The lamp of a microscope needs a holder for its 3 W LED, on a 20 mm round board, that takes away the heat and can be shifted 1 mm to centre the light. The holder rests with its back on a flat aluminium lid. Two level screws with ball ends of 1.5 mm radius carry it, their balls' centres 7 mm in front of the lid, 6 mm below the lamp's axis and 6 mm to either side; from above, also 7 mm from the lid, a spring 4.8 mm in diameter presses down with 11 N. Nothing else may hold it, yet it must stay against the lid. The room is 38 mm wide and 31 deep, and reaches 17.5 mm above the axis; 400 a year.

Since only screws and spring touch it, their forces must also press the holder back. The balls therefore bear on a cone of 30°. From 11 N downward they make 11 x tan 30°/cos 45° = 9 N toward the lid.

The part is turned from 6061-T6, which conducts well, and left bare. Its back is 30 mm across, for a wide contact with the lid, and still clears the roof when shifted. The front face is 20 mm, like the LED's board. The neck between them is 11.8 mm thick, and 3 W cross it with a rise of less than 2 K.

The spring sits in a 5 mm pocket whose floor is 2 mm from the axis. The whole is 14 mm long.

The part in OpenSCAD (millimetres):

```openscad
// LED carrier. The LED's heat sink; a spring holds it on the two centring screws, with its back against the lid.
// z = 0 on its back, with z along the lamp's axis; as fitted, x points up

$fn = 96;

CENTRING_DROP = 6;
CARRIER_D = 30;
CARRIER_L = 14;
CENTRING_R = 1.5;
// the screws bear on its cone, and wedge it against the lid
CARRIER_FACE = 20;
CARRIER_RIM = 2.5;
CARRIER_NECK = 3;
CARRIER_CONE = 30;
CARRIER_POCKET = [5, 2];  // diameter, x of its floor

CENTRING_Y = CENTRING_DROP;  // a centring screw's ball end; the two bear on the carrier square to each other

// On the LED carrier's cone.
function carrier_radius(z) =
    norm([CENTRING_Y, CENTRING_DROP]) - CENTRING_R / cos(CARRIER_CONE)
    + (CARRIER_L / 2 - z) * tan(CARRIER_CONE);

r = CARRIER_D / 2;
face = CARRIER_FACE / 2;
neck = CARRIER_L - CARRIER_RIM;
cone = [for (z = [CARRIER_RIM, neck - CARRIER_NECK]) [carrier_radius(z), z]];

difference() {
    rotate_extrude()
        polygon([
            [0, 0], [r - 0.5, 0], [r, 0.5], [r, CARRIER_RIM],
            cone[0], cone[1], [cone[1][0], neck],
            [face, neck], [face, CARRIER_L], [0, CARRIER_L]
        ]);

    translate([CARRIER_POCKET[1], 0, CARRIER_L / 2])
        rotate([0, 90, 0])
            cylinder(d = CARRIER_POCKET[0], h = r);
}
```
